In a two-jaw gripper, one piece turns a rod's 13 mm lift into 13 mm of outward travel at both jaws, and pulls them back to grip. Each jaw has a hardened T-slot sloping at 45 degrees. Measured square to the slope from the middle of this piece's underside, its lips lie between 15.5 and 20 mm and its back at 24.5 mm; it is 8.8 mm wide between the lips and 14.3 mm behind them. At full lift only the lower 14.5 mm of the piece is still in the slots, and a lid lies 17.9 mm above its underside. The rod's 12 mm end, with an M6 thread, enters 5 mm from below; a screw can come from above. The rod pulls with up to 2,230 N. Yearly need: 400, running in grease.

The sloping faces slide under load at every stroke, so I use 16MnCr5, milled, case hardened and ground on the working faces. The body is 14 mm wide and 17 mm high, which keeps 0.9 mm below the lid.

Each hook's head has its faces at 20.06 and 24.44 mm, leaving 0.12 mm of play in the slot. Half the pull on a 45 degree face is 1,115/0.707 = 1,580 N. It bears on two strips 2.6 mm wide and 20.5 mm long, so the pressure is 15 MPa.

The grooves behind the heads leave a neck 7.3 mm wide. At the root, a strip 0.6 mm wide stands 0.15 mm proud of the head's ground face, so a 0.5 mm radius survives there and the grinding wheel stays clear of it.

The rod's socket leaves 1 mm of wall at each flank. Above it, a 3 mm web carries the 10 mm screw head: 2,230/(π x 10 x 3) = 24 MPa in shear. Clipped tips and chamfered flanks lead the hooks into the slots.

The model, in CadQuery:

```python
"""Wedge. Origin in the middle of the underside. The clipped tips and the chamfered flanks lead the hooks into their slots."""

import math
import cadquery as cq

EDGE, LEAD = 0.4, 0.3  # broken edges; lead-in of the rod's socket
BOLT_HOLE = 6.4
ROOT_R, ROOT_W, ROOT_H = 0.5, 0.6, 0.15  # roots of the hooks keep their radius, and stay unground
WEDGE_L = 67.5
WEDGE_W = 14
WEDGE_H = 17
NECK_W = 8.5
SLOPE = 45  # of the hooks: 1 mm of jaw travel for 1 mm of rod travel
CORE_N = 15
HOOK_N = 20
BACK_N = 24.5
HOOK_PLAY = 0.12
ROD_D = 12
WEDGE_SOCKET = (ROD_D, 5)  # diameter, depth
WEDGE_SINK = (10.5, 9)


def slope_plane(origin=(0, 0, 0)):
    """Across a hook: y runs square to the slope, outward and up."""
    a = math.radians(SLOPE)
    return cq.Plane(origin=origin, xDir=(0, 1, 0), normal=(math.cos(a), 0, -math.sin(a)))


def wedge_outline():
    a, reach = math.radians(SLOPE), BACK_N - HOOK_PLAY / 2
    foot, crown = reach / math.sin(a), (reach - WEDGE_H * math.cos(a)) / math.sin(a)
    tip = (foot - WEDGE_L / 2) * math.tan(a)
    return [
        (-WEDGE_L / 2, 0),
        (WEDGE_L / 2, 0),
        (WEDGE_L / 2, tip),
        (crown, WEDGE_H),
        (-crown, WEDGE_H),
        (-WEDGE_L / 2, tip),
    ]


wedge = (
    cq.Workplane("XZ")
    .polyline(wedge_outline())
    .close()
    .extrude(WEDGE_W / 2, both=True)
    .faces("|Y")
    .edges()
    .chamfer(EDGE)
)
wedge = (
    wedge.faces(">Z")
    .workplane(origin=(0, 0, 0))
    .cboreHole(BOLT_HOLE, *WEDGE_SINK)
    .faces("<Z")
    .workplane(origin=(0, 0, 0))
    .hole(*WEDGE_SOCKET)
    .faces("<Z")
    .edges("%CIRCLE")
    .chamfer(LEAD)
)

# grooves for the jaws' lips
hook = HOOK_N + HOOK_PLAY / 2
neck, outside = NECK_W / 2, NECK_W / 2 + WEDGE_W
profile = (
    cq.Sketch()
    .polygon(
        [
            (neck - ROOT_W, CORE_N),
            (outside, CORE_N),
            (outside, hook),
            (neck, hook),
            (neck, hook - ROOT_H),
            (neck - ROOT_W, hook - ROOT_H),
            (neck - ROOT_W, CORE_N),
        ]
    )
    .vertices("<X")
    .fillet(ROOT_R)
    .reset()
)
groove = cq.Workplane(slope_plane()).placeSketch(profile).extrude(WEDGE_L / 2, both=True)
grooves = groove.mirror("XZ", union=True)
wedge = wedge.cut(grooves).cut(grooves.mirror("YZ"))

result = wedge
```
